An electrical cabinet on a mobile machine needs a top that sheds drips and dust. Heights are in mm above the cabinet's floor.

- Body: 740 deep and 400 wide outside. The side walls end at 1,238, and the roof is welded to them.
- Door: its front stands 24 ahead of the body and its top edge is at 1,204. It must swing open under the roof.
- Drips must fall clear of the door and the walls.
- The next cabinet is close: at most 30 beyond either side wall.
- Someone may rest 100 N of tools on it.
- Painted with the body.
- 20 a year, without press tools.

A shallow tray turned upside down covers the joints at the top of the body. It is cut by laser from 2 mm steel and folded on the brake, with four flanges 30 mm high.

Outside it measures 788 x 424 mm, so it stands 12 mm past the door's front, the back and both side walls, and drips fall clear along its edges. Inside, 10 mm of play to the walls lets it drop on, and spacers of that thickness centre it before welding.

The flanges end at 1,210 mm, which is 6 mm above the door, so the door swings under them. They stop 6 mm short of each outer corner. This relief lets all four be folded without the sheet tearing or colliding. But it leaves an opening of 6 x 6 mm at each corner, and water drips through it. With only 6 mm of overhang, the two at the back would reach right to the body's corners, and water would run down the walls there. The 12 mm keep all four openings 6 mm clear of the body, so these drips fall past it too, and no corner needs welding shut.

The flanges also stiffen the panel: 100 N in the middle bends it by less than 2 mm.

The model, in build123d:

```python
"""Cell cabinet roof, drawn upside down: z = 0 is its top face, 1,240 above the cabinet's floor."""

from build123d import *

Z = Vector(0, 0, 1)
HERE = Location()


def up(z):
    return Pos(0, 0, z)


FRAME_TOP = 480
BEAM = (80, 160, 6)
BEAM_Y = 420
OUTRIGGER_SCREWS = (190, 350)
BEARER_BAR = (80, 504, 10)
DECK_T = 3
FRAME_Y = BEAM_Y + BEAM[0] / 2
CONVEYOR_Y = -860
CROSS_BELT_X = 1844
SIDE_BELT_X = 916
BELT_FEET = (-486, -354, 354, 486)
RAMP_START = (183, 756)
RAMP_SLOPE = 6.5
AXLES = 18
AXLE_PITCH = 100
RAMP_DEPTH = 125
RAMP_AT = Pos(RAMP_START[0], CONVEYOR_Y, RAMP_START[1]) * Rot(0, -RAMP_SLOPE, 0) * Pos(-(AXLES - 1) * AXLE_PITCH / 2, 0)
RAMP_FEET = (0, 730)
RAMP_POSTS = [(RAMP_AT * Pos(x, 0, -RAMP_DEPTH - BEARER_BAR[2])).position for x in RAMP_FEET]
OUTRIGGERS = (*[p.X for p in RAMP_POSTS], SIDE_BELT_X + BELT_FEET[0], SIDE_BELT_X + BELT_FEET[-1], CROSS_BELT_X)
WALL_T = 2
DOOR_DEPTH = 24
CELL_AT = Pos(-1708, 505, 600)
DRIVE_BOX_AT = Pos(-170, 900, FRAME_TOP + DECK_T) * Rot(0, 0, -90)
CELL_BEARERS = (-1440, -1080)
CELL_SCREW_Y = (-110, 110)
CABINETS = {
    "Controller": dict(size=(535, 782, 960), roof=48, door=(-373, 262, 275, 908), hinged=-1, locks=(575,), feet=[(x, y) for x in (150, 480) for y in (-350, 350)], hatch=(48, -55, 70, 520), ports=[]),
    "Cell cabinet": dict(size=(740, 400, 1240), roof=30, door=(-182, 182, 190, 1204), hinged=1, locks=(520, 850), feet=[(x - CELL_AT.position.X, y) for x in CELL_BEARERS for y in CELL_SCREW_Y],
                         hatch=(380, -150, 110, 80), ports=[(-120, 1150, 24)]),
    "Drive box": dict(size=(300, 1100, 812), roof=30, door=(-532, 532, 20, 776), hinged=1, locks=(400,), hatch=None, ports=[(-400, 90, 70)],
                      feet=[(DRIVE_BOX_AT.position.Y - FRAME_Y - y, x - DRIVE_BOX_AT.position.X) for x in OUTRIGGERS[:2] for y in OUTRIGGER_SCREWS]),
}


def folded(line, t, z0, z1, at=HERE):
    """Sheet of thickness t on the left of a line of corners, bent with an inside radius of 1.5 t, from z0 to z1."""
    points = [Vector(*p) for p in line]
    ways = [(b - a).normalized() for a, b in zip(points, points[1:])]
    pairs = list(zip([ways[0], *ways], [*ways, ways[-1]]))
    other = [p + Z.cross(a + b) * (t / (1 + a.dot(b))) for p, (a, b) in zip(points, pairs)]
    with BuildSketch(Plane(at * up(z0))) as edge:
        Polygon(*points, *other[::-1], align=None)
        for p, q, (a, b) in list(zip(points, other, pairs))[1:-1]:
            inside, outside = (q, p) if a.cross(b).Z > 0 else (p, q)
            fillet(edge.vertices().sort_by_distance(inside)[0], 1.5 * t)
            fillet(edge.vertices().sort_by_distance(outside)[0], 2.5 * t)
    extrude(edge.sketch, z1 - z0, dir=Plane(at).z_dir)


def tray(length, width, depth, t):
    """A tray centred on Z, its underside at z = 0, with four flanges and relieved corners."""
    for long, wide, turn in ((length, width, 0), (width, length, 90)):
        reach = wide / 2 - 3 * t
        folded([(-long / 2, depth), (-long / 2, 0), (long / 2, 0), (long / 2, depth)], t, -reach, reach, Rot(0, 0, turn) * Plane.XZ.location)


name = "Cell cabinet"

deep, wide, _ = CABINETS[name]["size"]
with BuildPart() as roof:
    # It stands out by 12 all round, so that the open corners, 6 x 6, drip clear of the body
    tray(deep + DOOR_DEPTH + 24, wide + 24, CABINETS[name]["roof"], WALL_T)

result = roof.part
```
